Sellers of picture keychains order many designs in runs of a few dozen. This part carries the picture, and sits between a metal tray and a clear glass dome.

Datum: centre of the tray's recess, on its floor.
- Recess: 25.4 mm across, with a 0.3 mm radius where floor meets wall.
- Glass: 25.0 mm across with a flat back, glued on top with clear glue; it may sit up to 0.2 mm off centre.
- At least 22 mm of picture must show.
- It must lie flat, take glue on both faces and bear no load.
- The glue round the glass seals its edge against splashes.
- 200,000 a year in all, with the picture changing from run to run.

Short runs call for something any print shop can change overnight, so this is a disc of heavy paper, printed in sheets and cut on a steel-rule die. Paper takes glue on both faces. One die serves every picture, because the outline never changes.

The corner radius leaves the recess's floor flat over 25.4 − 0.6 = 24.8 mm. A disc of 24.6 mm stays clear of the radius by 0.1 mm a side and lies flat. From straight above, the dome's rounded edge still shows about 22.7 mm of it, over the 22 mm asked. The paper is 0.3 mm thick. A plain circle needs no particular way round in the tray; the person gluing it turns the picture upright by eye.

CAD program (CadQuery, mm):

```python
"""Print."""

import cadquery as cq

PRINT_D, PRINT_T = 24.6, 0.3  # clear of the recess's corner

result = cq.Workplane("XY").circle(PRINT_D / 2).extrude(PRINT_T)
```
